Behind a motor's housing, this part carries the rear shaft bearing, shelters the encoder and supports a connector box. From the housing's rear face (90 mm bore, sealed with an 87 x 1.5 O-ring, four M3 threads on a 104.4 mm circle at 30, 150, 240 and 300°), a 15 x 35 x 11 bearing lies 2.2 to 13.2 mm forward, slides under a 60 N spring behind it, 1.7 mm high on a 0.5 mm shim, and carries 169 N; the encoder, 50 mm across, lies 8 to 34.5 mm behind, its tether on two M3 screws at 6.8 mm on a 62 mm circle. The box needs a flat 49 mm above the axis, with M3 threads 3.1 mm behind on the centre line and 30.8 mm behind at 29.3 to each side; three leads and a pair pass from winding to box, from a 68 mm circle at 90, 120 and 150° and at 60° (anticlockwise from the right, seen from the front), an earth screw is needed, a lid with an 88.96 mm spigot and four M4 screws (38.4 mm above the axis at 29.7 to each side, 23.2 below it at 42.4) closes the rear within 55 mm, and 6,000 a year are made.

So many bosses, openings and seats in one body call for a die casting, in A380. The spigot and bearing seat are turned in one clamping, so the bearing runs true to the housing.

The seat is 35.02 mm, so the bearing can slide, and 13.5 mm deep for bearing, spring and shim. Its hub stands on a 3 mm web. Four 6 mm holes in the web take grommets for the leads.

Behind the web a drafted cavity, about 87 mm across, leaves about 18 mm round the encoder for wiring. The bell reaches 35.8 mm behind the housing, which covers the encoder by 1.3 mm. A well through the top pad, 61 mm wide and 24 long, leads the wires up; it is formed by a slide and narrows to 52 mm between the rear box screws.

Two tether bosses and the earth boss are faced together, 6.8 mm behind the seat, to bare metal.

The model, in build123d:

```python
"""Rear end bell. From the housing's rear face, z runs forward along the shaft; x is to the right as seen from the front, and y is up."""

import functools
import math
from build123d import *

STOCK = 0.5  # left on faces that are machined
DRAFT_OUT, DRAFT_IN, CAST_FILLET = 1.5, 2.5, 0.6
LEAD_IN = 0.5
TAP_DRILL = {2.5: 2.05, 3: 2.5, 4: 3.3, 6: 5}
M3_CLEAR = 3.4
GLAND_DEPTH = 1.2
GLAND_WIDTH = 2
SPIGOT_PLAY = 0.04
FLANGE_T = 10.2
TIE_CIRCLE = 104.4
REAR_BEARING = (15, 35, 11, 21.4)
HOUSING_L, HOUSING_W, TUBE_D = 127, 98, 97
TOP_FLAT, SHOULDER, SHOULDER_DROP = 27.6, 31.3, 2
SIDE_FLAT, VEE_AT, VEE_DEPTH, RIB_FOOT = 11.2, 18, 4, 22
STATOR_BORE = 90
HOUSING_END = -FLANGE_T - HOUSING_L
REAR_TIE_ANGLES = (30, 150, 240, 300)
BELL_L, BELL_FLANGE_T, WEB_T = 35.8, 2.5, 3
CONE_D, LOBE_W, LOBE_TOP, LOBE_BOTTOM, LOBE_CORNER = (96.4, 94), (98, 94.4), (23, 22), (-31, -28), 3
BELL_BLEND = 2  # where lobes and pad meet the cone
CREASE_AT, CREASE_DEPTH, CREASE_W, CREASE_L = 16, 1.2, 6, 28
PAD_W, PAD_TOP = (70, 68), HOUSING_W / 2
CAVITY_D, COVER_BORE, COVER_BORE_L = 88, 89, 5
REAR_SPIGOT_L, REAR_SPIGOT_ID, REAR_GLAND = 5.5, 82.6, 2.6
REAR_HUB_D, REAR_HUB_L, REAR_SHOULDER_D, REAR_SEAT_PLAY = 43, 13.5, 24, 0.02
WELL_W, WELL_FRONT, WELL_BACK, WELL_BACK_W, WELL_WAIST = 61, -7.5, -31.5, 52, -21  # wire well through the pad
LEAD_CIRCLE, PHASE_ANGLES, THERMAL_ANGLE = 68, (90, 120, 150), 60
GROMMET_HOLE = 6
GROMMET_T = 1.5
GROMMET_SEAT = 11
LOBE_CORES, LOBE_CORE_D, LOBE_CORE_L = [(side * 43.3, -25) for side in (1, -1)], 6, 22
BOSS_D, BOSS_TOP = 9, -6.8
TETHER_CIRCLE, TETHER_ANGLE = 62, 20
EARTH_R = 34
EARTH_ANGLE = 255
COVER_SCREWS = [(side * x, y) for side in (1, -1) for x, y in ((29.7, 38.4), (42.4, -23.2))]
COVER_THREAD, COVER_DRILLED, COVER_CORED, COVER_CORED_L = 9, 10.2, 2.9, 8  # M4
LONG_THREAD, FOOT_THREAD, RUN_OUT = 6.6, 5.5, 0.8  # M3 for the box; the drill goes further by the run-out
BOX_FRONT = -135.5
BOX_SCREWS = [(-4.8, 0), (-32.5, 29.3), (-32.5, -29.3)]


def polar(r, angle):
    return r * math.cos(math.radians(angle)), r * math.sin(math.radians(angle))


def slope(angle):
    return math.tan(math.radians(angle))


REAR_TIE_SCREWS = [polar(TIE_CIRCLE / 2, a) for a in REAR_TIE_ANGLES]
TETHER_SCREWS = [polar(TETHER_CIRCLE / 2, TETHER_ANGLE + a) for a in (0, 180)]
EARTH_SCREW = polar(EARTH_R, EARTH_ANGLE)
LEAD_WAYS = [polar(LEAD_CIRCLE / 2, a) for a in (THERMAL_ANGLE, *PHASE_ANGLES)]
PAD_SCREWS = [(y, x + BOX_FRONT - HOUSING_END) for x, y in BOX_SCREWS]


def section(points):
    """A face through (radius, z) points, to revolve about z; a third value rounds that corner."""
    return Plane.XZ * rounded(points)


def disc(diameter):
    return Face(Wire.make_circle(diameter / 2))


def rounded(corners):
    """A flat face through (x, y) or (x, y, radius) corners."""
    with BuildSketch() as outline:
        Polygon(*[c[:2] for c in corners], align=None)
        for c in corners:
            if len(c) > 2:
                fillet(outline.vertices().sort_by_distance((*c[:2], 0))[0], c[2])
    return outline.face()


def drafted(face, start, end, angle, edge=0):
    """The flat face, put at z = start, drawn to z = end and shrinking by the draft angle; the far edge may be rounded."""
    face = face if face.normal_at().Z > 0 else -face
    solid = Solid.extrude_taper(face, (0, 0, abs(end - start)), angle)
    if edge:
        solid = solid.fillet(edge, solid.faces().sort_by(Axis.Z)[-1].edges())
    return Pos(0, 0, start) * (solid if end > start else solid.mirror(Plane.XY))


def tapped(size, thread, drilled):
    """What drill and tap take out, from z = 0 downward."""
    r = TAP_DRILL[size] / 2
    return Solid.revolve(section([(0, 0), (size / 2, 0), (size / 2, -thread), (r, -thread), (r, -drilled), (0, -drilled - r * slope(20))]), 360, Axis.Z)


def gland(diameter, middle, way):
    """An O-ring groove in a spigot, as profile points that run along z in that way."""
    r, floor, half = (diameter - SPIGOT_PLAY) / 2, diameter / 2 - GLAND_DEPTH, way * GLAND_WIDTH / 2
    return [(r, middle - half), (floor, middle - half), (floor, middle + half), (r, middle + half)]


CORNER_R = 70  # clears the corners of flange and pad


def spigot_profile(diameter, tip, seat):
    """A spigot from its chamfered tip to the face that it stands on."""
    r, way = (diameter - SPIGOT_PLAY) / 2, math.copysign(1, seat - tip)
    return [(r - LEAD_IN, tip), (r, tip + way * 2 * LEAD_IN), (r, seat), (CORNER_R, seat)]


def cast_spigot(diameter, root, tip):
    """A spigot as cast: with stock, draft and a fillet at its root."""
    r, way = diameter / 2 + STOCK, math.copysign(1, tip - root)
    profile = [(0, root - way), (r + CAST_FILLET, root - way), (r + CAST_FILLET, root), (r, root, CAST_FILLET), (r - abs(tip - root) * slope(DRAFT_OUT), tip), (0, tip)]
    return Solid.revolve(section(profile), 360, Axis.Z)


def spigot_cut(diameter, tip, seat, groove):
    """What the lathe takes off round a spigot with its O-ring groove."""
    profile = spigot_profile(diameter, tip, seat)
    return section([*profile[:2], *gland(diameter, groove, math.copysign(1, seat - tip)), *profile[2:], (CORNER_R, tip)])


@functools.cache
def housing_outline(vees=True):
    half = HOUSING_W / 2
    with BuildSketch() as outline:
        Circle(TUBE_D / 2)
        Rectangle(HOUSING_W, 2 * SHOULDER)
        upper = [(SHOULDER, half - SHOULDER_DROP), (TOP_FLAT, half), (-TOP_FLAT, half), (-SHOULDER, half - SHOULDER_DROP)]
        Polygon(*upper, *[(-x, -y) for x, y in upper], align=None)
        fillet([v for v in outline.vertices() if abs(math.hypot(v.X, v.Y) - TUBE_D / 2) < 0.01], 2.5)
        fillet([v for v in outline.vertices() if math.hypot(v.X, v.Y) > half + 6], 0.8)
        if vees:
            for i in (1, -1):
                for j in (1, -1):
                    add(rounded([(i * half, j * SIDE_FLAT), (i * (half - VEE_DEPTH), j * VEE_AT, 1.5), (i * half, j * RIB_FOOT)]), mode=Mode.SUBTRACT)
            fillet([v for v in outline.vertices() if abs(v.X) > half - 0.01 and abs(v.Y) < RIB_FOOT + 0.01], 0.5)
    return outline.face()


REAR_SEAT_R = (REAR_BEARING[1] + REAR_SEAT_PLAY) / 2
REAR_BORE_PROFILE = [(REAR_SEAT_R + LEAD_IN, REAR_HUB_L), (REAR_SEAT_R, REAR_HUB_L - LEAD_IN), (REAR_SEAT_R, 0), (REAR_SHOULDER_D / 2, 0), (REAR_SHOULDER_D / 2, -WEB_T)]
MOUTH_PROFILE = [(COVER_BORE / 2 + LEAD_IN, -BELL_L), (COVER_BORE / 2, -BELL_L + LEAD_IN), (COVER_BORE / 2, -BELL_L + COVER_BORE_L), (CAVITY_D / 2 - 0.6, -BELL_L + COVER_BORE_L + 1.1)]


def bell_cavity():
    """The cone that the encoder lies in."""
    return drafted(disc(CAVITY_D), -BELL_L - STOCK, -WEB_T, DRAFT_OUT, 1.5)


def well_outline(margin=0):
    """The wire well as seen from above: x across, y along the shaft. It narrows between the screws at the back."""
    half, narrow = WELL_W / 2 - margin, WELL_BACK_W / 2 - margin
    right = [(narrow, WELL_BACK + margin, 2), (narrow, WELL_WAIST - half + narrow, 2), (half, WELL_WAIST, 2), (half, WELL_FRONT - margin, 2)]
    return rounded(right + [(-x, y, r) for x, y, r in right[::-1]])


def wire_well():
    return Rot(90, 0, 0) * drafted(well_outline(), -PAD_TOP - 3 * STOCK, -LOBE_TOP[0], DRAFT_IN)


@functools.cache
def rear_bell_casting():
    ends = (-BELL_FLANGE_T, -BELL_L - STOCK)
    with BuildPart() as bell:
        add(drafted(housing_outline(vees=False), STOCK, -BELL_FLANGE_T, 1))
        for z, d in zip(ends, CONE_D):
            with BuildSketch(Plane.XY.offset(z)):
                Circle(d / 2)
        loft(ruled=True)
        for z, w, high, low in zip(ends, LOBE_W, LOBE_TOP, LOBE_BOTTOM):  # side lobes
            with BuildSketch(Plane.XY.offset(z)), Locations((0, (high + low) / 2)):
                RectangleRounded(w - 0.2, high - low, LOBE_CORNER)
        loft(ruled=True)
        pad = [(STOCK, PAD_W[0], PAD_TOP + 2.5 * STOCK), (ends[1], PAD_W[1], PAD_TOP + STOCK)]
        for z, w, high in pad:  # pad for the connector box
            with BuildSketch(Plane.XY.offset(z)):
                Rectangle(w, high, align=(Align.CENTER, Align.MIN))
        loft(ruled=True)
        cone = [f for f in bell.faces() if f.geom_type != GeomType.PLANE and f.area > BELL_L * LOBE_CORNER * 3]
        fillet([e for f in cone for e in f.edges() if e.bounding_box().size.Z > BELL_L / 2 and abs(e.center().X) > 1], BELL_BLEND)
        for side in (1, -1):  # creases that run out along the lobes
            for y in (CREASE_AT, -CREASE_AT):
                x = LOBE_W[0] / 2
                run_out = (side * (x - (LOBE_W[0] - LOBE_W[1]) / 2 * CREASE_L / (ends[0] - ends[1])), y, ends[0] - CREASE_L)
                vee = Wire.make_polygon([(side * x, y - CREASE_W / 2, ends[0]), (side * (x - CREASE_DEPTH), y, ends[0]), (side * x, y + CREASE_W / 2, ends[0])])
                add(Solid.make_loft([vee, Vertex(*run_out)], ruled=True), mode=Mode.SUBTRACT)
        add(cast_spigot(STATOR_BORE, STOCK, REAR_SPIGOT_L))
        add(drafted(disc(REAR_SPIGOT_ID), REAR_SPIGOT_L, 0, 2 * DRAFT_IN, 1), mode=Mode.SUBTRACT)
        add(drafted(disc(REAR_HUB_D + 0.8), 0, REAR_HUB_L + STOCK, DRAFT_OUT))  # bearing hub
        fillet(bell.edges().filter_by(GeomType.CIRCLE).filter_by_position(Axis.Z, -0.1, 0.1).sort_by(SortBy.RADIUS)[0], 1)
        add(bell_cavity(), mode=Mode.SUBTRACT)
        with Locations(*TETHER_SCREWS, EARTH_SCREW):
            add(drafted(disc(BOSS_D), -WEB_T, BOSS_TOP - STOCK, 2 * DRAFT_IN))
        with Locations((0, CAVITY_D / 2 - 2)):  # boss for the box's long screw
            add(drafted(rounded([(-4, -3, 2), (4, -3, 2), (4, 3), (-4, 3)]), -WEB_T, WELL_FRONT + 0.7, 2 * DRAFT_IN))
        add(wire_well() - bell_cavity(), mode=Mode.SUBTRACT)
        with Locations(*LOBE_CORES):
            add(drafted(disc(LOBE_CORE_D), STOCK, -LOBE_CORE_L, DRAFT_IN, 1), mode=Mode.SUBTRACT)
        with Locations(*COVER_SCREWS):
            add(drafted(disc(COVER_CORED), ends[1], COVER_CORED_L - BELL_L, DRAFT_OUT), mode=Mode.SUBTRACT)
        seat, shoulder = REAR_SEAT_R - STOCK, REAR_SHOULDER_D / 2 - STOCK
        cored = [(0, REAR_HUB_L + STOCK), (seat + 0.2, REAR_HUB_L + STOCK), (seat - 0.3, STOCK, CAST_FILLET), (shoulder + 0.1, STOCK), (shoulder - 0.1, -WEB_T), (0, -WEB_T)]
        revolve(section(cored), Axis.Z, mode=Mode.SUBTRACT)
        with Locations(*LEAD_WAYS):  # seats for the grommets
            add(drafted(disc(GROMMET_SEAT), 0, GROMMET_T - WEB_T, 4 * DRAFT_IN, CAST_FILLET), mode=Mode.SUBTRACT)
            add(drafted(disc(GROMMET_HOLE + 0.25), GROMMET_T - WEB_T, -WEB_T, 2 * DRAFT_IN), mode=Mode.SUBTRACT)
    return bell.part


with BuildPart() as bell:
    add(rear_bell_casting())
    split(bisect_by=Plane.XY.offset(-BELL_L), keep=Keep.TOP)
    split(bisect_by=Plane.XY.offset(REAR_HUB_L), keep=Keep.BOTTOM)
    split(bisect_by=Plane.XZ.offset(-PAD_TOP), keep=Keep.TOP)
    revolve(spigot_cut(STATOR_BORE, REAR_SPIGOT_L, 0, REAR_GLAND), Axis.Z, mode=Mode.SUBTRACT)
    revolve(section([(0, REAR_HUB_L), *REAR_BORE_PROFILE, (0, -WEB_T)]), Axis.Z, mode=Mode.SUBTRACT)
    revolve(section([(0, -BELL_L), *MOUTH_PROFILE, (0, MOUTH_PROFILE[-1][1])]), Axis.Z, mode=Mode.SUBTRACT)
    with BuildSketch(), Locations(*REAR_TIE_SCREWS):
        Circle(M3_CLEAR / 2)
    extrude(amount=-BELL_FLANGE_T, mode=Mode.SUBTRACT)
    with BuildSketch(Plane.XY.offset(BOSS_TOP)), Locations(*TETHER_SCREWS, EARTH_SCREW):  # the bosses are faced to bare metal
        Circle(BOSS_D / 2)
    extrude(amount=-2 * STOCK, mode=Mode.SUBTRACT)
    with BuildSketch():
        with Locations(*TETHER_SCREWS):
            Circle(3 / 2)
        with Locations(EARTH_SCREW):
            Circle(4 / 2)
    extrude(amount=BOSS_TOP, mode=Mode.SUBTRACT)
    with Locations(*[Pos(x, y, -BELL_L) * Rot(180, 0, 0) for x, y in COVER_SCREWS]):
        add(tapped(4, COVER_THREAD, COVER_DRILLED), mode=Mode.SUBTRACT)
    for screws, thread in ((PAD_SCREWS[:1], LONG_THREAD), (PAD_SCREWS[1:], FOOT_THREAD)):
        with Locations(*[Pos(x, PAD_TOP, z) * Rot(-90, 0, 0) for x, z in screws]):
            add(tapped(3, thread, thread + RUN_OUT), mode=Mode.SUBTRACT)

result = bell.part
```
